Last spur gear of two kinds of train in a toy: four drive road wheels, one turns the shaft that folds the wheel arms. All five should be the same piece.
- Fixed on a 3 mm steel shaft, knurled where the gear sits.
- Driven at module 0.6, 20°: by a 36-tooth nylon gear at 24.6 mm centres on the wheels, by a 10-tooth acetal one at 16.8 mm on the fold shaft.
- 6.8 mm between the bearing faces on either side.
- Torque: 0.16 N·m at a stalled wheel, 0.31 N·m at the fold motor's current limit.
- Wheel gears run in pool water and some sand.
- 250,000 a year.

Either centre distance leads to 46 teeth, a pitch diameter of 27.6 mm. The fold shaft sets the strength: 0.31 N·m at 13.8 mm is 23 N on a tooth. With a face of 3.6 mm and a form factor of 0.4, the root sees about 26 MPa, which acetal stands for the short time at the limit. Acetal also hardly swells in water, but the nylon gear that drives it on the wheels does. With 0.15 mm of clearance at the tips, the mesh stays free until that gear, 11.4 mm in radius, has grown by 1.3%. An hour in the pool doesn't do that, but weeks of soaking can, as nylon then grows by 2% or more. The toy's instructions must therefore say to let it drain and dry after use.

The torque has to pass into a 3 mm shaft, so a 6.6 mm hub lengthens the grip to 5.9 mm, behind a lead-in of 0.3 mm. These 6.2 mm leave 0.6 mm of the space between the bearings. The bore is 2.95 mm, pressed onto the knurl.

For even cooling in the injection mould, one face is dished 1.8 mm deep. A 1.8 mm web remains between hub and rim, so the wheel stays flat and round.

The part in CadQuery (millimetres):

```python
"""Output gear."""

import math
import cadquery as cq

MODULE, BACKLASH = 0.6, 0.12
OUTPUT_Z = 46
OUTPUT_FACE = 3.6
OUTPUT_H = 6.2
GRIP = 0.05
AXLE_D = 3


def turned(*profile):
    """A body of revolution about Z through (r, z)."""
    return cq.Workplane("XZ").polyline(profile).close().revolve(360, (0, 0), (0, 1))


def bore(d, mouth, end, lead=0.3):
    """A hole with a lead-in at its mouth."""
    way = math.copysign(lead, end - mouth)
    return turned((0, mouth), (d / 2 + lead, mouth), (d / 2, mouth + way), (d / 2, end), (0, end))


def teeth_outline(teeth, module=MODULE, backlash=BACKLASH):
    """Involute teeth of 20 degrees, the first on +X."""
    pitch = module * teeth / 2
    base, tip, root = pitch * math.cos(math.radians(20)), pitch + module, pitch - 1.25 * module

    def involute(r):
        a = math.acos(min(base / r, 1))
        return math.tan(a) - a

    def spot(r, hand, k):
        half = (math.pi * module - backlash) / (4 * pitch) + involute(pitch) - involute(r)
        angle = hand * half + k * 2 * math.pi / teeth
        return r * math.cos(angle), r * math.sin(angle)

    outline = cq.Workplane("XY").moveTo(*spot(root, -1, 0))
    for k in range(teeth):
        outline = (
            outline.threePointArc(spot(pitch, -1, k), spot(tip, -1, k))
            .lineTo(*spot(tip, 1, k))
            .threePointArc(spot(pitch, 1, k), spot(root, 1, k))
        )
        if k < teeth - 1:
            outline = outline.lineTo(*spot(root, -1, k + 1))
    return outline.close()


def dish(teeth, hub, face):
    """The relief that leaves a wheel a rim, a web and a hub."""
    rim = MODULE * teeth / 2 - 2.4
    return turned((hub / 2, 0), (rim, 0), (rim - 0.2, face - 1.8), (hub / 2 + 0.2, face - 1.8))


hub = cq.Workplane("XY").workplane(offset=OUTPUT_FACE).circle(6.6 / 2).extrude(OUTPUT_H - OUTPUT_FACE)

result = (
    teeth_outline(OUTPUT_Z)
    .extrude(OUTPUT_FACE)
    .union(hub)
    .cut(dish(OUTPUT_Z, 6.6, OUTPUT_FACE))
    .cut(bore(AXLE_D - GRIP, 0, OUTPUT_H))
)
```
